Our moving-coil meter turns on 0.5 mA, and the instrument may hang or lie at any angle, so its needle must be very light and must not shift with attitude.

All sizes are from the pivot axis. The needle is glued on a 1 mm pin and rests on a 3.4 mm collar. The space between dial and lens is 1.2 mm, and the collar ends 0.5 mm above the dial. The needle sweeps 80 degrees; at each end its tip should reach the outer end of a tick, 18.6 mm to the side and 22.2 mm up. At mid-swing a lip stands 30.07 mm above the axis. Behind the pivot there is a free radius of 9.8 mm. Stop pins of 1.2 mm, at 8 mm radius, catch the needle's edge at zero and 3 degrees past the far end.

It must show clearly against a cream dial. Number needed: 300,000 a year.

Length follows from the end ticks: √(18.6² + 22.2²) = 29 mm, which clears the lip by 1.07 mm at mid-swing. The needle is 0.5 mm wide, narrow enough to judge parts of a division.

I stamp it from 0.2 mm aluminium, hole and outline in one stroke, so that the balance doesn't depend on where the hole falls between two tools. Black paint gives the contrast. The thickness leaves 0.5 mm of air on both sides, and the piece weighs about 36 mg.

The balance comes from the outline alone. The slender part has a moment of 0.5 x 25.6 x 16.2 = 207 mm³ of area about the pivot. A tail 7.4 mm wide, from 3 to 8.2 mm behind the pivot, gives about 200 and the hub about 3 more, which leaves the needle less than 2% tip-heavy. With its corners rounded the tail sweeps 8.4 mm, inside the 9.8 allowed. The hub is 3.4 mm wide, like the collar, and has a 1.1 mm hole for the pin.

The part in FreeCAD (millimetres):

```python
"""Pointer."""

import FreeCAD as App
import Part
from FreeCAD import Vector

POINTER_L, POINTER_W = 29, 0.5
POINTER_T = 0.2
HUB_R, WEIGHT_W, WEIGHT_FROM, WEIGHT_TO = 1.7, 7.4, 3, 8.2  # the tail balances the pointer
PIN_D = 1
POINTER_HOLE = PIN_D + 0.1


def both_sides(half):
    """The corners of an outline that is symmetric about y, from those of its right half."""
    return half + [(-x, *rest) for x, *rest in reversed(half)]


POINTER_CORNERS = both_sides([(WEIGHT_W / 2, -WEIGHT_TO, 2), (WEIGHT_W / 2, -WEIGHT_FROM, 1), (HUB_R, -WEIGHT_FROM, 0.5),
                              (HUB_R, HUB_R, 1), (POINTER_W / 2, 2 * HUB_R, 1), (POINTER_W / 2, POINTER_L, 0.15)])

points = [Vector(x, y, 0) for x, y, radius in POINTER_CORNERS]
pointer = Part.Face(Part.makePolygon(points + points[:1])).extrude(Vector(0, 0, POINTER_T))
for x, y, radius in POINTER_CORNERS:
    corner = Vector(x, y, POINTER_T / 2)
    edge = min(pointer.Edges, key=lambda e: e.CenterOfMass.distanceToPoint(corner))
    pointer = pointer.makeFillet(radius, [edge])

result = pointer.cut(Part.makeCylinder(POINTER_HOLE / 2, POINTER_T))
Part.show(result)
```
